Two parallel rails carry the stabilised camera ahead of the aircraft's hub; design one of them. Measure from the mid-plane of the front hanger. The rear hanger is 142 mm behind it. Each hanger holds a rubber bush with a 9 mm bore that is 10 mm long and must grip the rail.

The camera unit hangs from a clamp with a 10 mm bore, 18 mm long, centred 80 mm ahead of the datum. At 2 g it puts 27.5 N on each rail. The rail must not creep out of its bushes, nor the camera slide off the front, even if a clamp works loose. The rail is pushed in by hand from the front. Outdoor use; 400 a year.

The clamp sets the outside at 10 mm, which also squeezes the 9 mm bushes. The wall is my choice. A 1 mm wall in 6061-T6 sees 27.5 N × 80 mm = 2.2 N m at the front hanger, about 38 MPa, so standard tube will do.

I saw it to 400 mm, from 120 mm ahead of the datum to 280 mm behind it. The ends are faced and chamfered 0.3 mm inside and out, so that they don't cut the bushes or the hand.

Three 2 mm cross holes take spring pins. Two stand either side of the rear bush, 0.3 mm from its faces, and keep the rail in place. The third stands 0.3 mm ahead of the camera clamp. The holes run horizontally, at mid-height, where vertical bending stresses the tube least.

CAD program (OpenSCAD, mm):

```openscad
/*
Rail. It runs rearward along z from its front end at z = 0, with x level; the mid-plane of the front hanger is at z = 120.

The y values below count rearward from the middle of the hub, where that mid-plane is at -102.
*/

$fn = 96;
eps = 0.01;

TUBE_WALL = 1;
RAIL_D = 10;
RAIL_FRONT = -222;
RAIL_L = 400;
RAIL_EDGE = 0.3;  // chamfer at both ends, outside and in
HANGER_Y = [-102, 40];
HANGER_T = 6;
BUSH_LIP = 2;
RAIL_CLAMP_L = 18;
RAIL_PIN = [2, 16, 0.4, 0.45, 0.24];  // spring pins keep each rail in its rear bush, and the gimbal on the rails
RAIL_PIN_GAP = RAIL_PIN[0] / 2 + 0.3;  // from what a pin stops
PAN_Y = -182;
RAIL_PIN_Y = [
    for (s = [-1, 1]) HANGER_Y[1] + s * (HANGER_T / 2 + BUSH_LIP + RAIL_PIN_GAP),
    PAN_Y - RAIL_CLAMP_L / 2 - RAIL_PIN_GAP
];

module tube(d, length, wall = TUBE_WALL, edge = 0) {
    difference() {
        union() {
            cylinder(r1 = d / 2 - edge, r2 = d / 2, h = edge);
            translate([0, 0, edge])
                cylinder(d = d, h = length - 2 * edge);
            translate([0, 0, length - edge])
                cylinder(r1 = d / 2, r2 = d / 2 - edge, h = edge);
        }
        translate([0, 0, -eps])
            cylinder(r = d / 2 - wall, h = length + 2 * eps);
        translate([0, 0, -eps])
            cylinder(r1 = d / 2 - wall + edge + eps, r2 = d / 2 - wall, h = edge + eps);
        translate([0, 0, length - edge])
            cylinder(r1 = d / 2 - wall, r2 = d / 2 - wall + edge + eps, h = edge + eps);
    }
}

module rail() {
    difference() {
        tube(RAIL_D, RAIL_L, edge = RAIL_EDGE);
        for (y = RAIL_PIN_Y)
            translate([0, 0, y - RAIL_FRONT])
                rotate([0, 90, 0])
                    cylinder(d = RAIL_PIN[0], h = 2 * RAIL_D, center = true);
    }
}

rail();
```
